- Hangs two fuel cell stacks and a converter on the side of a drone's frame.
- Datum: midway between the stacks, on their flat tops. x points outward, y along the frame, z up.
- Frame wall: face at x = −60, from z = 47 up, with M5 bolts at z = 67, y = 0 and ±108. An arm's flange begins at z = 90. Heads of M8 bolts, 13 mm across and 8 mm high, stand on the wall at z = 67, y = −161 and −191, or on the drone's other side at y = 161 and 191.
- Stacks: M5 threads at x = −22, y = ±16 and ±208, each up to 1 mm out along y. Rubber boots 20 mm square rise at x = 24, y = ±21.5 and ±202.5; gas valves 13 mm across at x = 0, y = −208 and 16.
- Converter: flat back at x = 77, M4 threads at y = ±120, z = −34 and −10. Fans begin at z = −47.
- 280 N in a hard landing. A sill below stops the stacks from swinging.
- Outdoors. 100 a year.

Frame, stack tops and converter offer three flat faces, so one sheet with two folds reaches them all: up against the frame, level over the stacks, and down behind the converter. It is 1.5 mm 5052-H32, which folds without cracking at a 2 mm radius, and 440 mm long.

The upper flange ends at z = 84, below the arm's flange, and the outer one at z = −42, above the fans. The upper flange also stops at y = ±126, short of the M8 heads, so that one part serves both sides of the drone. Two windows lighten the upper flange and leave 60 mm of metal between and beside them. The pull there is only 280 N / (60 × 1.5) = 3 MPa. Bending matters far more: the load hangs at least 60 mm out from the flange, and without the sill it would put 280 × 60 / (60 × 1.5² / 6) = 750 MPa on that metal, which yields at about 190 MPa. The sill must therefore take at least three quarters of that moment. How much bending is added depends on how firmly the sill holds the stacks, and is to be tested.

The stacks' ends may stand 1 mm out of place. Their screws therefore get slots of 7.5 × 5.5 mm along y, and the openings for boots and valves allow for it too.

All openings are cut flat by laser before folding.

CAD program (CadQuery, mm):

```python
"""Module roof. The origin lies midway up the stacks, 100 mm below the brief's datum on their tops; the axes run the same way."""

import cadquery as cq

SIDES = (1, -1)
CLEAR = {3: 3.4, 4: 4.5, 5: 5.5, 6: 6.6, 8: 9}
FRAME_IN = 135
WALL_T = 3
FRAME_OUT = FRAME_IN + WALL_T
RAIL_H = 40
RAIL_Z = 655
RAIL_TOP = RAIL_Z + RAIL_H / 2
MODULE_X = 198
STACK_Z = 488
STACK_PITCH = 224
CELL_L = 176
COLLECTOR_T = 0.5
INSULATOR_T = 0.5
SCATTER = 1  # how far each end of a stack may stand from its place
PLATE_T = 14
PLATE_H = 200
PLATE_Y = CELL_L / 2 + COLLECTOR_T + INSULATOR_T  # an end plate's inner face
PLATE_MID = PLATE_Y + PLATE_T / 2
MOUNT_X = 22
TAB_X = 24
BOOT = 20
BOOT_Y = CELL_L / 2 + 2.5
ROOF_T, ROOF_R, ROOF_L, ROOF_OUT = 1.5, 2, 440, 77
ROOF_Z = PLATE_H / 2
ROOF_BOLTS_Y = (-108, 0, 108)
CONVERTER_Z = 86
CONVERTER_SCREWS = [(y, z) for y in (-120, 120) for z in (-20, 4)]


def across_x(x):
    """A workplane with y across and z up; it is extruded toward +x."""
    return cq.Workplane("YZ", origin=(x, 0, 0))


def level(z):
    return cq.Workplane("XY", origin=(0, 0, z))


ROOF_IN = FRAME_OUT - MODULE_X
ROOF_RISE = RAIL_TOP - 3 - STACK_Z
STACKS_Y = (-STACK_PITCH / 2, STACK_PITCH / 2)

top = ROOF_Z + ROOF_T
bend = ROOF_R + ROOF_T  # outer radius of the bends

# The bent sheet, seen on edge
roof = (
    cq.Workplane("XZ")
    .moveTo(ROOF_IN, ROOF_RISE)
    .lineTo(ROOF_IN, ROOF_Z + bend)
    .tangentArcPoint((ROOF_IN + bend, ROOF_Z), relative=False)
    .lineTo(ROOF_OUT - bend, ROOF_Z)
    .tangentArcPoint((ROOF_OUT - ROOF_T, ROOF_Z - ROOF_R), relative=False)
    .lineTo(ROOF_OUT - ROOF_T, 58)
    .lineTo(ROOF_OUT, 58)
    .lineTo(ROOF_OUT, ROOF_Z - ROOF_R)
    .tangentArcPoint((ROOF_OUT - bend, top), relative=False)
    .lineTo(ROOF_IN + bend, top)
    .tangentArcPoint((ROOF_IN + ROOF_T, top + ROOF_R), relative=False)
    .lineTo(ROOF_IN + ROOF_T, ROOF_RISE)
    .close()
    .extrude(ROOF_L / 2, both=True)
)

# Upstand: cut back at both ends, two windows, bolts to the rail
notch_in = ROOF_BOLTS_Y[2] + 18
notches = (
    level(ROOF_Z)
    .pushPoints([(ROOF_IN + 9 / 2, s * (notch_in + ROOF_L / 2) / 2) for s in SIDES])
    .rect(9, ROOF_L / 2 - notch_in)
    .extrude(ROOF_RISE - ROOF_Z)
)
windows = (
    across_x(ROOF_IN)
    .pushPoints([(s * 58, ROOF_Z + 30) for s in SIDES])
    .rect(96, 34)
    .extrude(ROOF_T)
    .edges("|X")
    .fillet(8)
)
rail_bolts = (
    across_x(ROOF_IN)
    .pushPoints([(y, RAIL_Z - STACK_Z) for y in ROOF_BOLTS_Y])
    .circle(CLEAR[5] / 2)
    .extrude(ROOF_T)
)

# Outer flange: converter screws
converter_screws = (
    across_x(ROOF_OUT - ROOF_T)
    .pushPoints([(y, CONVERTER_Z + z) for y, z in CONVERTER_SCREWS])
    .circle(CLEAR[4] / 2)
    .extrude(ROOF_T)
)

# Openings over each stack
round_holes = (
    level(ROOF_Z)
    .pushPoints([(0, y - PLATE_MID) for y in STACKS_Y])
    .circle((14 + 2 * SCATTER) / 2)
    .extrude(ROOF_T)
)
boots = (
    level(ROOF_Z)
    .pushPoints([(TAB_X, y + s * BOOT_Y) for y in STACKS_Y for s in SIDES])
    .rect(BOOT + 0.4, BOOT + 2 * SCATTER)
    .extrude(ROOF_T)
    .edges("|Z")
    .fillet(3)
)
mounts = (
    level(ROOF_Z)
    .pushPoints([(-MOUNT_X, y + s * PLATE_MID) for y in STACKS_Y for s in SIDES])
    .slot2D(CLEAR[5] + 2 * SCATTER, CLEAR[5], 90)
    .extrude(ROOF_T)
)

result = (
    roof.cut(notches)
    .cut(windows)
    .cut(rail_bolts)
    .cut(converter_screws)
    .cut(round_holes)
    .cut(boots)
    .cut(mounts)
)
```
